A welding robot's turning head has a cable box with an upright, machined side, and this part closes its opening against spatter while letting a fitter back in to the harness. Measured from the lower rear screw hole (x forward, z up), the side has M4 threads, 8 mm deep, at (0, 0), (88, 0), (88, 114), (33, 114) and (0, 72); the opening runs from 8 to 80 in x and from 8 to 106 in z, with its upper rear corner cut off between (8, 69) and (37, 106), and the flat face reaches 12 mm beyond the outer screws. Someone may lean on it with 200 N, and 2,000 are needed a year.

A flat plate is enough, since the face is machined and nothing has to fit inside the opening. I cut it by laser from 3 mm DC01 and paint it; there is no bend and no tool to pay for.

The thickness follows from the leaning hand. Taken as a 72 mm wide strip across the 72 mm opening, the plate sees 200 × 72 / 4 = 3,600 N mm on 108 mm³, or 33 MPa. At 1.5 mm it would be 133 MPa, close to the yield point of this soft steel.

The outline, 104 by 130 mm, runs 8 mm outside the screws, so it overlaps the opening by 16 mm along the straight sides and stays on the flat face. Its upper rear corner is cut off like the opening's. Corners have a 10 mm radius. Five 4.5 mm holes leave the M4 screws some play.

The part in build123d (millimetres):

```python
"""Cable box cover, drawn flat: x forward, y up (the brief's z), and z outward from the machined face. The lower rear screw hole lies at (-94, 220)."""

from dataclasses import dataclass
from math import acos, atan2, copysign, cos, degrees, dist, pi, radians, sin
from build123d import *

CLEAR = {3: 3.4, 4: 4.5, 5: 5.5, 6: 6.6, 8: 9, 10: 11, 16: 18}
CENTRE = [(0, 0)]
CUT = Mode.SUBTRACT


def polar(r, angle, centre=(0, 0)):
    return centre[0] + r * cos(radians(angle)), centre[1] + r * sin(radians(angle))


def point(side, at, level):
    """A place given on the two other axes, (y, z), (x, z) or (x, y), at a level along the axis that side names."""
    k = "XYZ".index(side[-1])
    return Vector(*at[:k], level, *at[k:2])


def facing(side, at=(0, 0), level=0):
    """The plane at that place whose z looks toward side."""
    return Plane(point(side, at, level), x_dir=point(side, (1, 0), 0), z_dir=point(side, (0, 0), -1 if "-" in side else 1))


def corners(*points):
    """An outline as circles (u, v, r), from its corners (u, v, r) in anticlockwise order. A hollow corner's r comes out negative."""
    circles = []
    for a, (u, v, r), b in zip(points[-1:] + points[:-1], points, points[1:] + points[:1]):
        before, after = atan2(v - a[1], u - a[0]), atan2(b[1] - v, b[0] - u)
        turn = (after - before + pi) % (2 * pi) - pi
        r = copysign(r, turn)
        circles.append((*polar(r / cos(turn / 2), degrees(before + turn / 2) + 90, (u, v)), r))
    return circles


def arcs(circles):
    """Start, middle and end of each circle's arc, where straight lines touch its neighbours."""
    normals = [degrees(atan2(b[1] - a[1], b[0] - a[0]) - acos((a[2] - b[2]) / dist(a[:2], b[:2]))) for a, b in zip(circles, circles[1:] + circles[:1])]
    for (u, v, r), first, last in zip(circles, normals[-1:] + normals[:-1], normals):
        sweep = (last - first) % 360 if r > 0 else -((first - last) % 360)
        yield [polar(r, first + sweep * share, (u, v)) for share in (0, 0.5, 1)]


def sketch(side, circles, level):
    """The face inside an outline, looking toward side."""
    plane = facing(side, circles[0][:2], level)
    if len(circles) == 1:
        return Face(Wire.make_circle(circles[0][2], plane))
    spans = [[point(side, p, level) for p in arc] for arc in arcs(circles)]
    face = Face(Wire([edge for a, b in zip(spans, spans[1:] + spans[:1]) for edge in (Edge.make_three_point_arc(*a), Edge.make_line(a[2], b[0]))]))
    return face if face.normal_at().dot(plane.z_dir) > 0 else -face


def pad(side, circles, start, end, edge=0, draft=0, mode=Mode.ADD):
    """Extrudes an outline along an axis, with draft, and rounds its far edge."""
    side = "+-"[end < start] + side[-1]
    with BuildPart() as feature:
        extrude(sketch(side, circles, start), abs(end - start), dir=facing(side).z_dir)
        if draft:
            walls = [face for face in feature.faces() if abs(face.normal_at().dot(facing(side).z_dir)) < 0.5]
            add(feature.solid().draft(walls, facing(side, level=start), draft), mode=Mode.REPLACE)
        if edge:
            fillet(feature.faces().sort_by(Axis((0, 0, 0), facing(side).z_dir))[-1].edges(), edge)
    add(feature.part, mode=mode)


def rod(d, start, end, side="Z", at=CENTRE, mode=Mode.ADD):
    add([Solid.make_cylinder(d / 2, abs(end - start), facing(side[-1], p, min(start, end))) for p in at], mode=mode)


@dataclass
class Sheet:
    """A sheet piece: its flat, and bends (from, to, angle) that fold what lies to the right of their line."""

    thickness: float
    outline: list
    holes: list
    bends: tuple = ()
    taps: tuple = ()  # (size, places)
    k = 0.38

    def allowance(self, angle):
        return radians(abs(angle)) * self.thickness * (1 + self.k)


def holes(d, places):
    return [[(*at, d / 2)] for at in places]


BOX_COVER = corners((-102, 212, 10), (2, 212, 10), (2, 342, 10), (-65, 342, 10), (-102, 296, 10))
BOX_SCREWS = [(-94, 220), (-6, 220), (-6, 334), (-61, 334), (-94, 292)]
BOX_LID = Sheet(3, BOX_COVER, holes(CLEAR[4], BOX_SCREWS))
sheet = BOX_LID

t = sheet.thickness
with BuildPart() as piece:
    pad("Z", sheet.outline, 0, t)
    for outline in sheet.holes:
        pad("Z", outline, 0, t, mode=CUT)
    for size, places in sheet.taps:
        rod(size, 0, t, at=places, mode=CUT)
    for a, b, angle in sheet.bends:
        along, zone = (Vector(*b) - Vector(*a)).normalized(), sheet.allowance(angle)
        out = along.cross(Vector(0, 0, 1))
        start = Vector(*a) - out * zone / 2
        beyond = Solid.make_box(400, dist(a, b), t, Plane(start, x_dir=out))
        root = (piece.part & beyond).faces().sort_by(Axis(start, out))[0]
        flange = piece.part & beyond.translate(out * zone)
        hinge = Axis(start + Vector(0, 0, 2 * t if angle > 0 else -t), along * (-1 if angle > 0 else 1))
        add(beyond, mode=CUT)
        revolve(root, hinge, abs(angle))
        add(flange.translate(out * -zone).rotate(hinge, abs(angle)))

result = piece.part
```
